- Job: fixed core of a model excavator's track drive. It bolts to the track frame, guides twelve planets inside and carries the wheel's bearings outside.
- Datum: frame face, z outward; 0° is the motor lead's side.
- Frame: ten M2 screws on 36 mm, first at 18°, reaching z = 2 to 4.
- Motor housing: 31.96 mm diameter, entering to z = 2.1 with a 0.8 mm plate ahead of it; six M1.6 screws on 28 mm from 30°, reaching z = 4.8; a 2.02 mm pin at 180° on 28 mm, reaching z = 4.1.
- Planets: 15 teeth, module 0.5, 20°, shift 0.3, tips 8.8 mm, centres at 7.8 mm radius, z = 3.1 to 25.5; their suns also have 15 teeth.
- Four bearings 30 × 37 × 4 from z = 6.5, clamped by an M30 × 0.5 nut, 3 mm wide. Together they may be 0.48 mm narrow.
- A felt seal rubs on 32.2 mm at z = 4.5 to 6.5, inside a turning ring of 35.2 mm bore.
- Screw heads sweep outside 20.5 mm radius from z = 2.9.
- Loads: 7.8 N m; 167 N a tooth; 600 N radial at z = 8.5.
- 1,000 a year, greased inside, wet sand outside.

Teeth, bearing seat and frame threads all meet in this piece, so it is one turning in 42CrMo4, blackened. Planets and suns of 15 teeth call for a ring of 45. Its teeth run from the socket's floor to the outer end, 22.6 mm, so a broach can pass straight through and one tooth form serves every planet.

The tooth roots lie at 24.65 mm. That leaves 2.3 mm of wall under the 29.2 mm relief, the thinnest place below the bearings. The seat is ground to 29.99 mm, with an undercut at its shoulder where the wheel runs out. The relief starts 0.8 mm before the nut's nominal face, so the nut still clamps when all four bearings are narrow.

The frame shoulder is 40 mm across, 0.5 mm inside the passing screw heads, and 4.1 mm thick, which gives the M2 screws thread over their whole reach. A 33.4 mm step beside the seal land stops the felt from creeping toward the frame.

CAD program (CadQuery, mm):

```python
"""Ring gear hub."""

import math
import cadquery as cq

SPROCKET_W = 8
M1_6 = 1.6
M1_6_CORE = 1.25
M2 = 2
EDGE, LEAD_IN = 0.2, 0.3
BEARINGS = 4
BEARING_ID = 30
BEARING_W = 4
INNER_LAND_D = 32.2
HUB_FIT = 0.01
BEARING_SPAN = BEARINGS * BEARING_W
NUT_W = 3
NUT_TRAVEL = 0.8  # free way past its place as drawn, since each bearing may be 0.12 narrow
RING_T = 2
FELT_STEP_D = 33.4
POCKET_FLOOR = 23.2
MODULE, PRESSURE_ANGLE, BACKLASH = 0.5, 20, 0.03
SUN_TEETH = PLANET_TEETH = 15
RING_TEETH = SUN_TEETH + 2 * PLANET_TEETH
RING_SHIFT = 1.0
RING_TIP_D = MODULE * (RING_TEETH - 2 + 2 * RING_SHIFT)
RING_ROOT_D = 24.65
NARROW_FACE, WIDE_FACE = 3, 6
FACES = (NARROW_FACE, NARROW_FACE, NARROW_FACE, WIDE_FACE)  # planet widths, from the motor outward
CARRIER_T = 2.2
WASHER_T = 0.2
PLATE_HOLE = 2.1
OUTPUT_T = 4.2
END_FLOAT = 0.2  # of the whole stack; none, one or two washers on the first planets keep it at 0.1 to 0.3
SHOULDER_D, SHOULDER_T, LABYRINTH = 40, 4.1, 0.4
FRAME_CIRCLE, FRAME_HOLES, FRAME_PHASE = 36, 10, 18
HOUSING_D = 32
SEAT_START = SHOULDER_T + LABYRINTH + RING_T
HUB_L = SEAT_START + BEARING_SPAN + NUT_W  # the ring's teeth cover the last planets
UNDERCUT_D, UNDERCUT_W = 29.6, 0.8  # run-out for the grinding wheel
RELIEF_D, RELIEF_START, RELIEF_W = 29.2, SEAT_START + BEARING_SPAN - NUT_TRAVEL, 1.5
CAP_CIRCLE, CAP_SCREWS, CAP_PHASE = 28, 6, 30
CAP_TAP_DEPTH, CAP_DRILL_DEPTH = 2.5, 3.1
DOWEL_AT = (-CAP_CIRCLE / 2, 0)
DOWEL_SOCKET = 2
RING_AT = -SPROCKET_W / 2
DRUM_AT = RING_AT + RING_T
HUB_AT = DRUM_AT - SEAT_START
GAP = END_FLOAT / (2 * len(FACES))
CARRIER_AT = [DRUM_AT + POCKET_FLOOR - OUTPUT_T - sum(face + 2 * GAP + WASHER_T + CARRIER_T for face in FACES[n + 1:]) for n in range(len(FACES))]
STACK_AT = CARRIER_AT[0] - FACES[0] - 2 * GAP - WASHER_T
SOCKET_DEPTH = STACK_AT - HUB_AT


def polar(r, angle):
    return (r * math.cos(math.radians(angle)), r * math.sin(math.radians(angle)))


def spaced(count, phase=0):
    return [phase + 360 * k / count for k in range(count)]


def on_circle(d, angles):
    return [polar(d / 2, a) for a in angles]


def half_section(*corners):
    """A turned piece's half section through (diameter, z) corners."""
    return cq.Workplane("XZ").polyline([(d / 2, z) for d, z in corners]).close()


def flank(teeth, shift, thinning, inner_d, outer_d, steps=4):
    """An involute flank as (radius, degrees from the middle of the tooth, or of an internal gear's gap), outward."""
    alpha = math.radians(PRESSURE_ANGLE)
    base = MODULE * teeth / 2 * math.cos(alpha)
    half = (math.pi / 2 + 2 * shift * math.tan(alpha) - thinning / MODULE) / teeth + math.tan(alpha) - alpha
    first, last = (math.sqrt(max((d / 2 / base) ** 2 - 1, 0)) for d in (inner_d, outer_d))
    rolls = [first + (last - first) * k / steps for k in range(steps + 1)]
    return [(base * math.hypot(1, t), math.degrees(half - t + math.atan(t))) for t in rolls]


RING_FLANK = (RING_TEETH, RING_SHIFT, -BACKLASH, RING_TIP_D, RING_ROOT_D)


def toothed(teeth, shift, thinning, inner_d, outer_d):
    """The outline of a gear with a tooth on +x, or of the hole in an internal one with a gap on +x."""
    side, pitch = flank(teeth, shift, thinning, inner_d, outer_d), 360 / teeth
    outline = cq.Workplane("XY")
    for a in spaced(teeth):
        rising, falling = ([polar(r, a + hand * off) for r, off in side] for hand in (-1, 1))
        outline = (
            outline.spline(rising)
            .threePointArc(polar(outer_d / 2, a), falling[-1])
            .spline(falling[::-1])
            .threePointArc(polar(inner_d / 2, a + pitch / 2), polar(side[0][0], a + pitch - side[0][1]))
        )
    return outline.close()


seat = BEARING_ID - HUB_FIT
hub = half_section(
    (0, SOCKET_DEPTH + 2 * LEAD_IN), (RING_TIP_D - 2 * LEAD_IN, SOCKET_DEPTH + 2 * LEAD_IN), (RING_TIP_D + 2 * LEAD_IN, SOCKET_DEPTH),
    (HOUSING_D, SOCKET_DEPTH), (HOUSING_D, LEAD_IN), (HOUSING_D + 2 * LEAD_IN, 0), (SHOULDER_D - 2 * EDGE, 0), (SHOULDER_D, EDGE),
    (SHOULDER_D, SHOULDER_T), (FELT_STEP_D, SHOULDER_T), (FELT_STEP_D, SHOULDER_T + LABYRINTH), (INNER_LAND_D, SHOULDER_T + LABYRINTH),
    (INNER_LAND_D, SEAT_START - EDGE), (INNER_LAND_D - 2 * EDGE, SEAT_START),
    (UNDERCUT_D, SEAT_START), (UNDERCUT_D, SEAT_START + UNDERCUT_W), (seat, SEAT_START + UNDERCUT_W), (seat, RELIEF_START),
    (RELIEF_D, RELIEF_START), (RELIEF_D, RELIEF_START + RELIEF_W), (BEARING_ID, RELIEF_START + RELIEF_W),
    (BEARING_ID, HUB_L - LEAD_IN), (BEARING_ID - 2 * LEAD_IN, HUB_L), (0, HUB_L),
).revolve(360, (0, 0, 0), (0, 1, 0))
hub = hub.cut(toothed(*RING_FLANK).extrude(HUB_L))

frame_holes = on_circle(FRAME_CIRCLE, spaced(FRAME_HOLES, FRAME_PHASE))
hub = hub.cut(cq.Workplane("XY").pushPoints(frame_holes).circle(M2 / 2).extrude(SHOULDER_T))

socket = cq.Workplane("XY", origin=(0, 0, SOCKET_DEPTH))
cap_holes = on_circle(CAP_CIRCLE, spaced(CAP_SCREWS, CAP_PHASE))
hub = hub.cut(socket.pushPoints(cap_holes).circle(M1_6 / 2).extrude(CAP_TAP_DEPTH))
hub = hub.cut(socket.pushPoints(cap_holes).circle(M1_6_CORE / 2).extrude(CAP_DRILL_DEPTH))
hub = hub.cut(socket.pushPoints([DOWEL_AT]).circle(PLATE_HOLE / 2).extrude(DOWEL_SOCKET))

result = hub
```
